Cleaners pull two scrubbing rollers out of a floor robot every day. This part carries the rollers' free ends, and must come off and go back by hand.

- It lies against a fixed end wall with two 4 mm pins, which stand 7 mm out of it, at y -103 and -49, z 88, and one M5 thread at (-76, 70). y runs rearward, z up from the floor, in mm.
- Two bearing holders of 40 diameter sit on its inner face at (-112, 34) and (-40, 34). Each has three M4 threads on a 31 circle, the first one straight up.
- The 10 mm shaft ends reach 4 mm past that face, and taper over this length.
- The floor pushes up with 35 N in all; a knock can add 100 N rearward at the shafts.
- Hair and dirty water are everywhere.
- Room: y -145 to -6, at least 10 above the floor, z up to 105. Within it, two screw heads of 7.6 diameter stand 2.2 mm out of the wall at (-125, 91) and (-28, 91), and an 8 mm water pipe comes out at (-133, 72).
- The hand screw must not get lost.
- Yearly need: 1,500.

Taking it off by hand means one screw, so the pins must do the locating. Two 4.2 mm holes hang the plate on them, and the screw only holds it on. A rearward knock of 100 N at the shafts acts 54 mm below the pins, which are 54 mm apart, so each takes about 100 N up or down and half the shear.

The screw's hole is tapped M5. A thumb screw with a thin neck is wound through it once and then hangs captive.

Stainless 304 of 3 mm is laser-cut, drilled, tumbled to blunt its edges for the cleaners' hands, and tapped. The holes round the shafts are only 11.5 mm, which leaves 0.75 mm at the inner face, to keep tufts of hair from the bearings. Single hairs and water still get through, and the bearings' own rubber seals must stop them. The lower edge stays 13 mm off the floor, and the upper corners are cut away, to clear the wall's screw heads and the water pipe by 6 mm or more. Powder coat gives it the deck's colour. The pin holes and the thread are plugged for this, since a coat of 0.07 mm would leave the pins only 0.06 of their 0.2 mm play.

The model, in CadQuery:

```python
"""Idler plate."""

import math
import cadquery as cq

PILOT_HOLE = 4.2
DECK_RIGHT = -130
DECK_T = 3
ROLLER_R, ROLLER_YS = 34, (-112, -40)
ROLLER_AXES = [(y, ROLLER_R) for y in ROLLER_YS]
JOURNAL = 10
HOLDER_PCD = 31
IDLER_X = DECK_RIGHT - DECK_T  # the idler plate lies on the outside of the side plate, and comes off by hand
IDLER_SCREW, IDLER_PILOTS = (-76, 70), [(-103, 88), (-49, 88)]


def polar(r, degrees, about=(0, 0)):
    return about[0] + r * math.cos(math.radians(degrees)), about[1] + r * math.sin(math.radians(degrees))


def ring(d, count, centre=(0, 0), first=90):
    return [polar(d / 2, first + 360 * k / count, centre) for k in range(count)]


def holder_screws():
    return [spot for axis in ROLLER_AXES for spot in ring(HOLDER_PCD, 3, axis)]


result = (
    cq.Workplane("YZ", origin=(IDLER_X - DECK_T, 0, 0))
    .polyline([(-133, 13), (-19, 13), (-19, 56), (-42, 95), (-110, 95), (-124, 60), (-133, 50)])
    .close()
    .extrude(DECK_T)
    .edges("|X and (not <Z)")
    .fillet(6)
    .edges("|X and <Z")
    .fillet(20)
    .pushPoints(ROLLER_AXES)
    .circle((JOURNAL + 1.5) / 2)  # close round the journals, to keep tufts of hair from the bearings
    .cutBlind(DECK_T)
    .pushPoints(holder_screws())
    .circle(4.5 / 2)
    .cutBlind(DECK_T)
    .pushPoints(IDLER_PILOTS)
    .circle(PILOT_HOLE / 2)
    .cutBlind(DECK_T)
    .pushPoints([IDLER_SCREW])
    .circle(5 / 2)
    .cutBlind(DECK_T)
)
```
